- Drives a valve stem up and down in a 50 mm cylinder, 30 mm of travel.
- Datum: the stem's shoulder, z = 0, up positive, at the bottom of travel.
- Stem: shoulder 15.1 mm across, then a 9.92 mm pin. M10 thread from z = 10 to 24, with a lock nut 11.4 mm tall and 18.4 across corners, 10 N m.
- Upper stop: a rubber ring, 44 mm outside and 30 inside, at z = 54.5, met at full travel.
- Lower cover: z = −2.
- Air: 0.4 to 0.7 MPa through 3 mm holes in the cylinder wall, centred at z = 0 and 54.5.
- Bought rings to carry: O-ring 43.7 x 3.55, guide band 50 x 47 x 4, switch magnet 49 x 44 x 4; O-ring 9.5 x 1.8 on the pin.
- Push 1.4 kN; up to 70 °C.
- 2,000 a year.

At either end of travel an air hole lies level with the piston's end face, so the body must not cover it. I reduce both ends to 44 mm for 2.5 mm; the holes reach only 1.5 mm past the face.

The length is 54.5 − 30 = 24.5 mm. A well, 25 mm across, sinks the nut to a seat at z = 11, so nut and pin end below the top face and clear the stop.

It is turned from 6061, with lands, grooves and bore in one chucking. The lands are 49.6 mm, so the guide band touches the cylinder and the metal does not. The main seal's groove has a 43.8 mm root: squeeze (3.55 − 3.1)/3.55 = 13%.

The pin's O-ring sits in a recess, 12.8 mm across and 3 deep, with a lead-in from 13.6 mm. The shoulder then bears on 34 mm². The nut's 5 kN and 1.4 kN of push make up to 190 MPa there.

The part in FreeCAD (millimetres):

```python
"""Piston."""

import FreeCAD as App
import Part
from FreeCAD import Vector

EDGE = 0.3  # usual edge break
SHORT_IN, SHORT_RISE = 1.2, 0.4  # ramp that a seal passes: length, rise; short, as the stem's shoulder and the piston must keep a face to bear on
RIM_D = 100
STROKE = 30
BARREL_L = 82
COVER_DEPTH = 10.5
END_DEPTH = 13
BUMPER_D = 44
BUMPER_T = 2
PISTON_D, PISTON_END, PISTON_GAP = 49.6, 2.5, 2  # the gap outlasts the welded body's tolerance, so the seat is the stop
PISTON_L = BARREL_L - COVER_DEPTH - END_DEPTH - STROKE - PISTON_GAP - BUMPER_T
BAND_GROOVE, SEAL_GROOVE, MAGNET_GROOVE = (47, 4, 8.2), (43.8, 9.7, 14.5), (44, 16.2, 20.4)  # root, from, to
WELL_D, WELL_Z = 25, 11  # well for the nut
STEM_GLAND_D = 12.8
STEM_GLAND = 3
PIN_D = 10


def make_round(d, z0, z1):
    return Part.makeCylinder(d / 2, z1 - z0, Vector(0, 0, z0))


def cut_groove(piece, root_d, z0, z1):
    """An outside groove, down to root_d."""
    return piece.cut(make_round(RIM_D, z0, z1).cut(make_round(root_d, z0, z1)))


def rims(piece, *places):
    """The round edges at each (diameter, z)."""
    return [e for e in piece.Edges if isinstance(e.Curve, Part.Circle) for d, z in places
            if abs(2 * e.Curve.Radius - d) < 0.01 and (e.Curve.Center - Vector(0, 0, z)).Length < 0.01]


piston = make_round(BUMPER_D, 0, PISTON_L)
piston = piston.fuse(make_round(PISTON_D, PISTON_END, PISTON_L - PISTON_END)).removeSplitter()
for groove in (BAND_GROOVE, SEAL_GROOVE, MAGNET_GROOVE):
    piston = cut_groove(piston, *groove)
piston = piston.cut(make_round(PIN_D, 0, PISTON_L))
piston = piston.cut(make_round(STEM_GLAND_D, 0, STEM_GLAND))
piston = piston.cut(Part.makeCone(STEM_GLAND_D / 2 + SHORT_RISE, STEM_GLAND_D / 2, SHORT_IN))
piston = piston.cut(make_round(WELL_D, WELL_Z, PISTON_L)).removeSplitter()
piston = piston.makeChamfer(EDGE, rims(piston, (PISTON_D, PISTON_END), (PISTON_D, PISTON_L - PISTON_END)))

result = piston
Part.show(result)
```
